Pressing a tap's button moves this stem 3 mm inwards and lifts a rubber washer off its seat; a spring brings it back. With the washer's sealing face as datum, the washer (2 mm thick, 3.2 mm bore), a 1.5 mm cup with a 2.6 mm hole and an M2.5 nut sit behind it; in front come a 3.8 mm seat bore, outlet holes at 8.7 mm, a 6.2 mm guide from 6.7 to 25.2 mm, sealed by a 3.5 x 1.5 mm O-ring, a spring washer held at 38.8 mm by a size 5 E-clip, and at 48.7 mm the button's floor, 2.5 mm thick with a 5 mm hexagonal hole, held by an M3 screw. Drag must stay low, 1.5 L/min must pass through the seat, and the need is 3,000 a year in drinking water.

A slim part with many diameters, always wet at one end, is turned from 316 bar, and only its hexagon is milled.

The guide is 6.14 mm, a play of 0.06 mm. The O-ring's groove is 3.52 mm across, which squeezes the cord by 11%: enough to seal a moving stem with little drag. At the seat the stem narrows to a 2.3 mm waist, leaving 7.2 mm² for water.

A 3.6 mm spigot stretches the washer's bore by 12%, so no water leaks along the stem. It stands 0.5 mm proud, and a cone from there to the waist leads it back into the seat bore. The cup is clamped on the spigot's shoulder by the nut on the M2.5 tail.

The front hexagon is 2.3 mm long, 0.2 mm less than the button's floor, so the M3 screw clamps the button and not the stem's end. It also holds the stem while nut and screw are tightened.

The model, in FreeCAD:

```python
"""Stem."""

import math

import FreeCAD as App
import Part
from FreeCAD import Vector

FINE_CHAMFER = 0.3
GROOVE_W = 2
STEM_GROOVE_DEPTH = 1.34
PLAY = 0.06
BUTTON_L = 30
STROKE = 3
RIM_GAP = 1
BUTTON_WEB = 2.5
DRIVE_AF = 5
DRIVE_L = 2.3
CAP_SEAT_L = 4
BUTTON_BORE_L = BUTTON_L - CAP_SEAT_L - BUTTON_WEB
SLEEVE_L = BUTTON_BORE_L + RIM_GAP
NOSE_TO = 20.5
LIP_H = 0.9
GUIDE_D = 6.2
SPRING_AT = 4
SEAT_AT = NOSE_TO + LIP_H
SEAT_WASHER_T = 2
SEAT_BITE = 0.2  # how far the lip sinks into the washer at 5 bar; it is less at lower pressure
STEM_M = 3
STEM_PITCH = 0.5
STEM_TAP_L = 8
TAIL_M = 2.5
TAIL_L = 7.5
SPIGOT_D, SPIGOT_OVER, CONE_TO = 3.6, 0.5, 1.8  # the nut clamps the cup on the spigot, whose cone leads it back into the seat
WAIST_D, WAIST_L, STEM_GROOVE_AT = 2.3, 13, 18
CLIP_D = 5
CLIP_GROOVE_W = 0.75
WASHER_T = 1.6
SPRING_L = 12
STEM_BASE = SEAT_AT - SEAT_BITE
STEM_L = STEM_BASE + SLEEVE_L + STROKE + DRIVE_L
CLIP_AT = STEM_BASE + SPRING_AT + SPRING_L + WASHER_T


def groove(bottom_d, z, width=GROOVE_W):
    """The ring that cuts a groove, centred at height z."""
    base = Vector(0, 0, z - width / 2)
    outer = Part.makeCylinder(bottom_d / 2 + 5, width, base)
    return outer.cut(Part.makeCylinder(bottom_d / 2, width, base))


tail_r, spigot_r, waist_r, guide_r = TAIL_M / 2, SPIGOT_D / 2, WAIST_D / 2, (GUIDE_D - PLAY) / 2

profile = [
    (0, -TAIL_L),
    (tail_r - FINE_CHAMFER, -TAIL_L),
    (tail_r, -TAIL_L + FINE_CHAMFER),
    (tail_r, -SEAT_WASHER_T),
    (spigot_r, -SEAT_WASHER_T),
    (spigot_r, SPIGOT_OVER),
    (waist_r, CONE_TO),
    (waist_r, WAIST_L),
    (guide_r - FINE_CHAMFER, WAIST_L),
    (guide_r, WAIST_L + FINE_CHAMFER),
    (guide_r, STEM_L),
    (0, STEM_L),
]
wire = Part.makePolygon([Vector(r, 0, z) for r, z in profile + profile[:1]])
stem = Part.Face(wire).revolve(Vector(0, 0, 0), Vector(0, 0, 1), 360)
stem = stem.cut(groove(GUIDE_D - 2 * STEM_GROOVE_DEPTH, STEM_GROOVE_AT))
stem = stem.cut(groove(CLIP_D, CLIP_AT + CLIP_GROOVE_W / 2, CLIP_GROOVE_W))

drive_z = STEM_L - DRIVE_L
corner_r = (DRIVE_AF - PLAY) / 2 / math.cos(math.pi / 6)
corners = [
    Vector(corner_r * math.cos(i * math.pi / 3), corner_r * math.sin(i * math.pi / 3), drive_z)
    for i in range(6)
]
hexagon = Part.Face(Part.makePolygon(corners + corners[:1])).extrude(Vector(0, 0, DRIVE_L))
drive = Part.makeCylinder(GUIDE_D, DRIVE_L, Vector(0, 0, drive_z)).cut(hexagon)
stem = stem.cut(drive)

top, down = Vector(0, 0, STEM_L), Vector(0, 0, -1)
stem = stem.cut(Part.makeCylinder(STEM_M / 2, STEM_TAP_L, top, down))
stem = stem.cut(Part.makeCylinder((STEM_M - STEM_PITCH) / 2, STEM_TAP_L + 3 * STEM_PITCH, top, down))

result = stem
Part.show(result)
```
